- Closes the open end of a linear guide, against dust and against fingers on sawn edges.
- Datum: the channel's end face, on its centreline, at the underside.
- The channel is an aluminium U, 78 wide and 42 high, with 6 mm walls and a 12 mm floor. Two M4 threads in the end of its floor, 10 deep, are at 28 mm to either side and 6 up.
- A lid lies over the channel and ends flush with it: 60 wide at a height of 58 to 60, and 50 wide at its top, 68 up.
- The guide stands on a flat beam.
- No load except knocks. It comes off for cleaning the guide.
- 120 a year, and no mould can be paid for.

Without a mould, 120 caps a year are a job for printing in nylon powder. PA12 takes knocks, and the process allows a hollow shape with no supports.

The outline covers channel and lid together: 82 wide and 70 high, so it stands 2 mm proud on each side and on top, and covers both sawn ends, but for the tips of the channel's bottom corners. Its shoulders slope in toward the narrower lid. Corners have a radius of 7 and the outer rim 3, since this is where hands pass.

The cap is 20 deep with 3 mm walls. Screwing through a thin hollow wall would only dent it, so two solid pads, 14 wide, run through to the channel's floor and take the clamping. The M4 heads sink 12 mm into them, which leaves 8 of nylon under each head; a 16 mm screw then has 8 in the aluminium. The caps are dyed after printing.

The model, in CadQuery:

```python
"""Idler cap."""

import cadquery as cq


def pair(pitch, middle=0):
    return [middle - pitch / 2, middle + pitch / 2]


def both_sides(half):
    """The points of an outline's right half, followed by their mirror images."""
    return [*half, *[(-u, v) for u, v in reversed(half)]]


CLEAR = {2: 2.4, 2.5: 2.9, 3: 3.4, 4: 4.5, 5: 5.5, 6: 6.6, 8: 9, 10: 11}  # ISO 273
CAP_HEAD = {2: 3.8, 2.5: 4.5, 3: 5.5, 4: 7, 5: 8.5, 6: 10, 8: 13}  # ISO 4762
CAP_T = 20
TROUGH_FLOOR = 12
IDLER_W = 82
IDLER_H = 70
IDLER_CAP_BOLT_Y = pair(56)

width = IDLER_W
height = IDLER_H
shoulder = 11
bolts = IDLER_CAP_BOLT_Y
corner = 7
wall = 3
grip = 8

outline = both_sides([(width / 2, 0), (width / 2, height - 2 * shoulder), (width / 2 - shoulder, height)])

body = (
    cq.Workplane("YZ")
    .polyline(outline)
    .close()
    .extrude(CAP_T)
    .edges("|X")
    .fillet(corner)
    .faces(">X")
    .edges()
    .fillet(3)
)

bolt_blocks = (
    cq.Workplane("YZ")
    .pushPoints([(y, (TROUGH_FLOOR + 1) / 2) for y in bolts])
    .rect(14, TROUGH_FLOOR + 1)
    .extrude(CAP_T)
)

pocket = (
    cq.Workplane("YZ")
    .polyline(outline)
    .close()
    .offset2D(-wall)
    .extrude(CAP_T - wall)
    .edges("|X")
    .fillet(corner - wall)
    .cut(bolt_blocks)
)

result = (
    body.cut(pocket)
    .faces(">X")
    .workplane(origin=(0, 0, 0))
    .pushPoints([(y, TROUGH_FLOOR / 2) for y in bolts])
    .cboreHole(CLEAR[4], CAP_HEAD[4] + 1, CAP_T - grip)
)
```
